Operators read the outlet pressure of an air regulator daily from this dial. The scale runs from 0 to 1 MPa over 228°, clockwise and symmetrical about the top, with a mark every 0.05 MPa above zero.

The pointer's axis and the movement's Ø20 support face are the datums. The dial goes on over the spindle, whose shoulder is Ø4, before the pointer is fitted. Two brass rivets with 1 mm shanks hold it, 5.2 mm below the axis and 3.8 mm to each side. The movement's Ø1 rest pin passes through it 8 mm left and 3.4 mm below.

The case around it has a Ø36.2 bore. The pointer sweeps 2 mm in front of the support face, and its tip reaches a radius of 15.8 mm. The rivet heads, 0.6 mm high, must also pass beneath it.

It carries no load and sits behind a window at −5 to 60 °C. Plan for 60,000 a year.

The dial is blanked from 0.8 mm aluminium sheet, which is flat, light and cheap to pierce in the same tool. It is Ø35.6, which leaves 0.3 mm to the case all round.

Each 0.05 MPa takes 11.4°, or 3.2 mm at the scale's outer radius of 16.3 mm, so values between marks can be estimated. Marks at every 0.1 MPa are 2.9 mm long and 0.8 mm wide; those between are 2 mm long and about half as wide. All start inside the pointer's reach, so the tip lies over them.

The marks are engraved as vee grooves after blanking. The sheet is then painted white and the grooves are inked black. The deepest is 0.4 mm, half the thickness.

From marks alone, with no figures and no unit, operators could not read a pressure. So 0.2, 0.4, 0.6, 0.8 and 1 are printed in black on the white paint, upright inside their marks, 2.5 mm high and centred 10 mm from the axis. At up to 5 mm wide, they stay 0.6 mm clear of the marks. "MPa" is printed at the same height, centred 10 mm below the axis, where the rivet heads don't reach.

A Ø4.4 centre hole passes over the spindle's shoulder. Three Ø1.1 holes take the rivets and the rest pin. With the 0.6 mm rivet heads on the dial's face, 0.6 mm remains below the pointer.

The model, in FreeCAD:

```python
"""Dial. Z is the pointer's axis and points at the reader, Y is up; the movement's support face lies at Z = 65."""

import FreeCAD as App
import Part
from FreeCAD import Vector

DIAL_R, DIAL_Z, DIAL_T = 17.8, 65, 0.8
SCALE_ARC = 228
TICKS = 20
TICK_R = 16.3
RIVETS, REST_PIN = [(-3.8, -5.2), (3.8, -5.2)], (-8, -3.4)


def ticks():
    """Angle, inner radius and depth of each vee tick from 0.05 to 1 MPa."""
    return [(90 + SCALE_ARC * (0.5 - n / TICKS), *((TICK_R - 2, 0.22) if n % 2 else (TICK_R - 2.9, 0.4))) for n in range(1, TICKS + 1)]


DIAL_HOLES = [((0, 0), 4.4), *[(place, 1.1) for place in (*RIVETS, REST_PIN)]]

dial = Part.makeCylinder(DIAL_R, DIAL_T, Vector(0, 0, DIAL_Z))
cuts = []
for place, diameter in DIAL_HOLES:
    cuts.append(Part.makeCylinder(diameter / 2, DIAL_T, Vector(*place, DIAL_Z)))
for angle, start, depth in ticks():
    top = DIAL_Z + DIAL_T
    profile = Part.makePolygon([
        Vector(start, depth, top),
        Vector(start, 0, top + depth),
        Vector(start, -depth, top),
        Vector(start, 0, top - depth),
        Vector(start, depth, top),
    ])
    tick = Part.Face(profile).extrude(Vector(TICK_R - start, 0, 0))
    tick.rotate(Vector(0, 0, 0), Vector(0, 0, 1), angle)
    cuts.append(tick)

# Printed on the paint, not modelled: 0.2, 0.4, 0.6, 0.8 and 1 at radius 10 inside their ticks, and "MPa" at (0, -10), all 2.5 high
result = dial.cut(cuts)
Part.show(result)
```
